Six drink tubes come through a kiosk wall side by side and must all pour into one cup without it moving. Design the block on the wall's front that holds them.

Each tube is stainless, 8 mm outside with a 1 mm wall, and runs level out of the wall to the cup's centre line 96 mm away, where it turns down and ends 50 mm lower. The cup's mouth is 82 mm inside, centred on the block. The wall is 2 mm steel with a slot 82 × 14 mm for the tubes and, level with them 49 mm to each side of centre, a 3.3 mm pilot hole for a 4.2 mm tapping screw.

Once its hose is off, a single tube must come out to the front. One tube carries water at up to 95 °C in short pours. Syrup and cleaning agents get everywhere. One block a kiosk, 100 a year.

The cup's mouth sets the pitch. At 13 mm the six tubes span 73 mm, so the outer ones fall 36.5 mm from the centre, inside a radius of 41 mm. The pitch still leaves 4.8 mm of material between bores.

I mill it from acetal, which takes syrup and washing, cuts cleanly and holds a thread. At 100 a year a mould isn't worth having. The block is 116 × 24 mm and 18 mm deep, so it covers the wall's slot and takes a screw at each end in a 4.5 mm hole.

The bores are 8.2 mm with a lead-in at the front. Over 18 mm of depth that play lets a tube's end move about 1 mm, harmless above a cup. An M4 set screw from above, halfway along each bore, holds its tube; there is 7.9 mm of thread over the bore. Undo one and that tube slides out.

Whether the screw stays tight on the hot water tube, as acetal creeps, is to be tested.

The part in build123d (millimetres):

```python
"""Tap block. z = 0 is the wall's front face, +z points out of the wall and +y is up."""

import math
from functools import cache
from build123d import *

CLEAR = {3: 3.4, 4: 4.5, 5: 5.5, 6: 6.6, 8: 9.0}
LEAD_IN = 0.5
SPOUTS = 6
SPOUT_PITCH = 13
SPOUT_D = 8
TAP_BLOCK = (18, 116, 24)
TAP_SCREWS = 98


def polar(radius, degrees):
    return radius * math.cos(math.radians(degrees)), radius * math.sin(math.radians(degrees))


def around(diameter, count, start=None):
    """Points on a bolt circle, half a step off the axes unless start is given."""
    return [polar(diameter / 2, (180 / count if start is None else start) + 360 * k / count) for k in range(count)]


def outline(*corners):
    """A face in XY through corners (x, y) or (x, y, radius)."""
    points, spans = [Vector(c[0], c[1]) for c in corners], []
    for k, (p, corner) in enumerate(zip(points, corners)):
        radius = corner[2] if len(corner) > 2 else 0
        a, b = (points[k - 1] - p).normalized(), (points[(k + 1) % len(points)] - p).normalized()
        half = math.radians(a.get_angle(b)) / 2
        back = radius / math.tan(half) if radius else 0
        spans.append((p + a * back, p + (a + b).normalized() * (radius / math.sin(half) - radius) if radius else None, p + b * back))
    edges = [Edge.make_three_point_arc(*s) for s in spans if s[1]]
    edges += [Edge.make_line(s[2], t[0]) for s, t in zip(spans, spans[1:] + spans[:1]) if (s[2] - t[0]).length > 1e-6]
    face = Face(Wire(edges))
    return face if face.normal_at().Z > 0 else -face


def rect(x0, x1, y0, y1, radius=0):
    return outline((x0, y0, radius), (x1, y0, radius), (x1, y1, radius), (x0, y1, radius))


def centred(width, height, radius=0, at=(0, 0)):
    return rect(at[0] - width / 2, at[0] + width / 2, at[1] - height / 2, at[1] + height / 2, radius)


def disc(diameter, at=(0, 0)):
    return Face(Wire.make_circle(diameter / 2, Plane((*at, 0))))


HERE = Location()
FLAT_ON = Location(Plane.XZ)


def raise_(sketches, z0, z1, at=HERE, mode=Mode.ADD):
    """Extrudes sketches from z0 to z1 of a frame."""
    sketches = sketches if isinstance(sketches, list) else [sketches]
    extrude([at * Pos(0, 0, z0) * s for s in sketches], z1 - z0, dir=Plane(at).z_dir, mode=mode)


def sink(sketches, z0, z1, at=HERE):
    raise_(sketches, z0, z1, at, Mode.SUBTRACT)


def holes(diameter, points, z0, z1, at=HERE):
    sink([disc(diameter, p) for p in points], z0, z1, at)


def turned(*corners, at=HERE, mode=Mode.ADD):
    """Revolves corners (diameter, z) or (diameter, z, radius) about a frame's z."""
    revolve(at * FLAT_ON * outline(*((c[0] / 2, *c[1:]) for c in corners)), Axis(at.position, Plane(at).z_dir), mode=mode)


def seat(diameter, mouth, floor, at):
    """A bore with a lead-in at its mouth."""
    lead = math.copysign(LEAD_IN, floor - mouth)
    turned((0, mouth), (diameter + 2 * LEAD_IN, mouth), (diameter, mouth + lead), (diameter, floor), (0, floor), at=at, mode=Mode.SUBTRACT)


SPOUT_SPOTS = [(SPOUT_PITCH * (k - (SPOUTS - 1) / 2), 0) for k in range(SPOUTS)]
SPOUT_SCREWS = [(x, TAP_BLOCK[0] / 2) for x, _ in SPOUT_SPOTS]


@cache
def make_tap_block():
    with BuildPart() as part:
        raise_(centred(*TAP_BLOCK[1:], 4), 0, TAP_BLOCK[0])
        holes(CLEAR[4], around(TAP_SCREWS, 2, 0), 0, TAP_BLOCK[0])
        for spot in SPOUT_SPOTS:
            seat(SPOUT_D + 0.2, TAP_BLOCK[0], 0, Pos(*spot))
        holes(4, SPOUT_SCREWS, 0, -TAP_BLOCK[2] / 2, FLAT_ON)
    return part.part


result = make_tap_block()
```
